Two opposed buttons share one "fast" signal wire. This conductor ties their two fixed contacts to a single screw inside the switch housing. Datum: the housing's centre, x along the row of buttons, y towards the rail's side.

- Contacts: bought rivets with 1.5 mm shanks, set in 1.6 mm holes at (−8.5, 5.6) and (8.5, 5.6).
- Wire screw: M3 x 6 with a 7 x 7 mm clamp plate at (−8.5, 13.5), 0.7 N m. Free height on the side away from the clamp.
- In the way: the carriers' slot, out to y 2.4; a rocker bearing at x 0, 4.1 mm wide, out to y 5.2; a steel mounting screw, 2.9 mm, at (0, 14); a 2.4 mm plastic peg at (16, 13.5); housing edge at y 17.5.

It carries 4 A at 250 V, outdoors. Make it for 40,000 a year.

The bearing and the mounting screw leave one lane across the middle, between y 5.2 and 12.5. The joining spine takes y 6 to 9.5. That leaves a thin plastic wall beside the bearing and about 3 mm to the steel screw, which matters at 250 V. Its section is 3.5 x 1.6 = 5.6 mm², ample for 4 A.

From the spine a 7 mm finger reaches in to y 3 at each contact, with 1.8 mm of metal beyond the rivet hole. Only the finger at x −8.5 runs on outward, to y 17.3, as the tab for the wire. The other stops at the spine, well clear of the peg.

It is stamped from flat brass strip and nickel plated for the damp. The M3 thread runs through the 1.6 mm strip and a 1.4 mm drawn collar, six turns in all. Corners are rounded 0.6 mm for the die.

The model, in FreeCAD:

```python
"""Fast rail."""

import FreeCAD as App
import Part
from FreeCAD import Vector

PITCH = 32
POLE = 7.5
STRIP = 1.6
RIVET_D = 1.6
CONTACT_Y, SCREW_Y, FINGER_W, FINGER_Y, SPINE_Y, TAB_Y, COLLAR_H = 5.6, 13.5, 7, 3, (6, 9.5), 17.3, 1.4
FAST_X = PITCH / 2 - POLE
FAST_RAIL = (-FAST_X, FAST_X), (-FAST_X,)


def conductor(contacts, screws):
    """The flat of a terminal or rail: a finger for each contact, a tab for each screw, and a spine that joins them."""
    width = 2 * max(contacts) + FINGER_W
    spine = Part.makeBox(width, SPINE_Y[1] - SPINE_Y[0], STRIP, Vector(-width / 2, SPINE_Y[0], 0))
    fingers = []
    for x in contacts:
        end = TAB_Y if x in screws else SPINE_Y[1]
        fingers.append(Part.makeBox(FINGER_W, end - FINGER_Y, STRIP, Vector(x - FINGER_W / 2, FINGER_Y, 0)))
    flat = spine.multiFuse(fingers).removeSplitter()
    return flat.makeFillet(0.6, [e for e in flat.Edges if e.BoundBox.ZLength > STRIP / 2])


def make_terminal(contacts, screws):
    height = STRIP + COLLAR_H
    # drawn collars, tapped M3
    collars = [Part.makeCylinder((3 + STRIP) / 2, COLLAR_H, Vector(x, SCREW_Y, STRIP)) for x in screws]
    holes = [Part.makeCylinder(3 / 2, height, Vector(x, SCREW_Y, 0)) for x in screws]
    holes += [Part.makeCylinder(RIVET_D / 2, height, Vector(x, CONTACT_Y, 0)) for x in contacts]
    return conductor(contacts, screws).multiFuse(collars).removeSplitter().cut(holes)


result = make_terminal(*FAST_RAIL)
Part.show(result)
```
